- Carries and cools a robot's motor amplifiers, and closes the open back of its base. One fitter must get it off quickly.
- Datum: depth from the base's rear face, y across, z from the table.
- Rail on the base: 132 long, 11 deep, top at z = 16; groove 5.2 wide against the base, floor at z = 9. M5 thread at z = 328.
- Base's open back: y ±90, z 20 to 322, between side lips that stand 3 mm proud from y = ±96.5 outward. On the base, from z = 334 to 418, stands a tower with a closed back, 0.5 mm further in.
- To be cooled, on M3 screws: four power modules (y ±30; z 188.3, 227.7, 236.3, 275.7), a rectifier (0, 305), and a braking regulator 110 × 36 (y ±50, z 363) taking up to 130 J a stop.
- Boards on M3 posts at y ±74: z 151, 230, 309 and z 40, 92, 132. They reach into the base.
- Socket panel 140 × 100 × 3 centred on z = 92, M4 at y ±64.5, z 50 and 134. Its sockets stand 6 mm proud.
- Still indoor air, no fan; 800 a year.

One piece has to be heat sink, door and board carrier, so it is an A356 sand casting with its fins cast on. It draws straight off the face that meets the base.

All the hot parts bear on one web, milled flat 14.5 mm behind that face and 10 mm thick. Behind it stand eight upright fins, 23.5 mm high and 5.5 mm thick at the root, at 17.5 mm pitch. The channels are open below and above, so warm air can rise. The web's temperature in steady work has still to be tested.

The fins stop above the sockets. There the panel's seat lies 25 mm inside the rear edge, so the side cheeks protect sockets that stand 6 mm above a 3 mm panel.

At the bottom a 5 mm tongue stands in the rail's groove and takes the weight. The notch round the rail leaves 0.25 mm at each end, which centres the chassis. One M5 screw then holds the top.

CAD program (FreeCAD, mm):

```python
"""Amplifier chassis. The base's rear face is at x = 186, and depth runs toward +x."""

import math
import FreeCAD as App
import Part
from FreeCAD import Vector

PITCH = {3: 0.5, 4: 0.7, 5: 0.8, 6: 1.0, 8: 1.25}
TAP_DRILL = {3: 2.5, 4: 3.3, 5: 4.2, 6: 5.0, 8: 6.8}
CLEAR = {3: 3.4, 4: 4.5, 5: 5.5, 6: 6.6, 8: 9}
COUNTERBORE = {3: 6, 4: 7.5, 5: 9.5, 6: 11, 8: 14}
ROOF_R = 3  # inside the castings


def both_sides(*points):
    return [(x, side * y) for x, y in points for side in (1, -1)]


BASE_REAR = 186
BASE_TOP = 334
DECK_Z = 322
RAIL_HALF = 66
LOCK_SCREW = [(0, (DECK_Z + BASE_TOP) / 2)]
TOWER_TOP = 418
CHASSIS_SIDE = [(BASE_REAR, 9), (202, 10), (234, 39), (234, 380), (204, 402), (BASE_REAR, 406)]
CHASSIS_REAR, CHASSIS_HALF, CHASSIS_TAPER = 234, 95, 11
WEB_FRONT, WEB_REAR, CHEEK_Y, CHASSIS_ROOM = 199, 210.5, 77, (-85, 85, 26, 394, 10)
FINS, FIN_PITCH, FIN_T, FIN_Z = 8, 17.5, 5.5, 156
TONGUE_T = 5
TONGUE_TOP = 20
RAIL_END_PLAY = 0.25
PORT_PANEL, PORT_WINDOW, PORT_SEAT = (-70, 70, 42, 142, 6), (-59, 59, 53, 131, 9), 209
PORT_SCREWS = [(y, z) for y in (-64.5, 64.5) for z in (50, 134)]
SHUNT_Z, SHUNT_SCREWS, SHUNT_SEAT = 363, [(-50, 0), (50, 0)], (-64, 64, 341, 385, 10.5)
POWER_Z = 230
POWER_SCREWS = [(y, z) for y in (-74, 74) for z in (-79, 0, 79)]
MODULES = [(30, 26), (-30, 26), (-30, -22), (30, -22)]
MODULE_SCREW = 19.7
RECTIFIER = (0, 75)
CONTROL_Z = 86
MAINS_Z = 66
MAINS_SCREWS = both_sides((-74, 26), (74, 26))
CONTROL_SCREWS = [(x, y + MAINS_Z - CONTROL_Z) for x, y in MAINS_SCREWS] + [(-74, 46), (74, 46)]
WEB_SEAT = 200.5


def rect(x, y0, y1, z0, z1, r=0):
    """A rectangular wire with rounded corners, standing at depth x."""
    if r == 0:
        corners = [(y0, z0), (y1, z0), (y1, z1), (y0, z1), (y0, z0)]
        return Part.makePolygon([Vector(x, y, z) for y, z in corners])
    k = r * (1 - math.sqrt(0.5))
    p = [Vector(x, y, z) for y, z in (
        (y0 + r, z0), (y1 - r, z0), (y1 - k, z0 + k),
        (y1, z0 + r), (y1, z1 - r), (y1 - k, z1 - k),
        (y1 - r, z1), (y0 + r, z1), (y0 + k, z1 - k),
        (y0, z1 - r), (y0, z0 + r), (y0 + k, z0 + k),
    )]
    edges = []
    for i in (0, 3, 6, 9):
        edges.append(Part.LineSegment(p[i], p[i + 1]).toShape())
        edges.append(Part.Arc(p[i + 1], p[i + 2], p[(i + 3) % 12]).toShape())
    return Part.Wire(edges)


def grown(box, by):
    x0, x1, y0, y1, r = box
    return (x0 - by, x1 + by, y0 - by, y1 + by, max(r + by, 0))


def shifted(points, to):
    return [(x + to[0], y + to[1]) for x, y in points]


def slot(x, y, z0, z1, width):
    """An upright slot wire at depth x, its end arcs centred at z0 and z1."""
    r = width / 2
    a, b = Vector(x, y + r, z0), Vector(x, y + r, z1)
    c, d = Vector(x, y - r, z1), Vector(x, y - r, z0)
    return Part.Wire([
        Part.LineSegment(a, b).toShape(),
        Part.Arc(b, Vector(x, y, z1 + r), c).toShape(),
        Part.LineSegment(c, d).toShape(),
        Part.Arc(d, Vector(x, y, z0 - r), a).toShape(),
    ])


def prism(box, start, end):
    """Extrudes a rounded rectangle from x = start to end."""
    return Part.Face(rect(start, *box)).extrude(Vector(end - start, 0, 0))


def drafted(box, start, end, draft):
    """A rounded rectangle extruded from x = start to end, narrowing by the draft angle."""
    inset = abs(end - start) * math.tan(math.radians(draft))
    return Part.makeLoft([rect(start, *box), rect(end, *grown(box, -inset))], True, True)


def holes(shape, points, d, start, end):
    return shape.cut([
        Part.makeCylinder(d / 2, end - start, Vector(start, y, z), Vector(1, 0, 0)) for y, z in points
    ])


def tapped(shape, points, m, start, end):
    """Blind tapped holes, drilled two pitches deeper."""
    shape = holes(shape, points, m, start, end)
    return holes(shape, points, TAP_DRILL[m], start, end + 2 * PITCH[m])


def chassis_room():
    room = drafted(CHASSIS_ROOM, BASE_REAR, WEB_FRONT, 3)
    top_edges = [e for e in room.Edges if abs(e.CenterOfMass.x - WEB_FRONT) < 1e-4]
    room = room.makeFillet(ROOF_R, top_edges)
    y, z = LOCK_SCREW[0]
    depth = WEB_FRONT - BASE_REAR
    boss = Part.makeCone(9, 9 - depth * math.tan(math.radians(3)), depth, Vector(WEB_FRONT, y, z), Vector(-1, 0, 0))
    return room.cut(boss)


def chassis_casting():
    """As cast; it parts at the face that lies on the base."""
    fins = drafted((-CHEEK_Y - 1, CHEEK_Y + 1, -20, 430, 0), CHASSIS_REAR + 1, WEB_REAR, 2)
    inset = (CHASSIS_REAR + 1 - WEB_REAR) * math.tan(math.radians(1.5))
    ribs = []
    for k in range(FINS):
        y = (k - (FINS - 1) / 2) * FIN_PITCH
        root = slot(WEB_REAR, y, FIN_Z, 440, FIN_T)
        tip = slot(CHASSIS_REAR + 1, y, FIN_Z, 440, FIN_T - 2 * inset)
        ribs.append(Part.makeLoft([root, tip], True, True))
    fins = fins.cut(ribs)

    side = [Vector(x, -CHASSIS_HALF, z) for x, z in CHASSIS_SIDE]
    body = Part.Face(Part.makePolygon(side + side[:1])).extrude(Vector(0, 2 * CHASSIS_HALF, 0))
    plan = both_sides((BASE_REAR, CHASSIS_HALF)) + both_sides((CHASSIS_REAR, CHASSIS_HALF - CHASSIS_TAPER))[::-1]
    plan = [Vector(x, y, 0) for x, y in plan]
    body = body.common(Part.Face(Part.makePolygon(plan + plan[:1])).extrude(Vector(0, 0, TOWER_TOP)))
    return body.cut(fins).cut(chassis_room())


POWER_POSTS, CONTROL_POSTS = shifted(POWER_SCREWS, (0, POWER_Z)), shifted(CONTROL_SCREWS, (0, CONTROL_Z))
MODULE_ACCESS = [(x, y + side * MODULE_SCREW) for x, y in MODULES for side in (1, -1)]
MODULE_SCREWS = shifted(MODULE_ACCESS, (0, POWER_Z))
WEB_THREADS = POWER_POSTS + CONTROL_POSTS + MODULE_SCREWS + shifted([RECTIFIER], (0, POWER_Z)) + shifted(SHUNT_SCREWS, (0, SHUNT_Z))
WEB_FIELD, RAIL_NOTCH = (-81, 81, 32, 315, 10.5), (-RAIL_HALF - RAIL_END_PLAY, RAIL_HALF + RAIL_END_PLAY, -20, TONGUE_TOP, 5.5)

part = chassis_casting()
part = part.cut(prism(WEB_FIELD, BASE_REAR, WEB_SEAT))
part = part.cut(prism(SHUNT_SEAT, BASE_REAR, WEB_SEAT))
part = part.cut(prism(PORT_WINDOW, BASE_REAR, CHASSIS_REAR))
part = part.cut(prism(grown(PORT_PANEL, 2.5), PORT_SEAT, CHASSIS_REAR))
part = part.cut(prism(RAIL_NOTCH, BASE_REAR + TONGUE_T, CHASSIS_REAR))
part = tapped(part, WEB_THREADS, 3, WEB_SEAT, WEB_SEAT + 6)
part = holes(part, PORT_SCREWS, 4, WEB_SEAT, PORT_SEAT)
part = holes(part, LOCK_SCREW, CLEAR[5], BASE_REAR, WEB_REAR)
part = holes(part, LOCK_SCREW, COUNTERBORE[5], WEB_REAR - 4, CHASSIS_REAR)

result = part.removeSplitter()
Part.show(result)
```
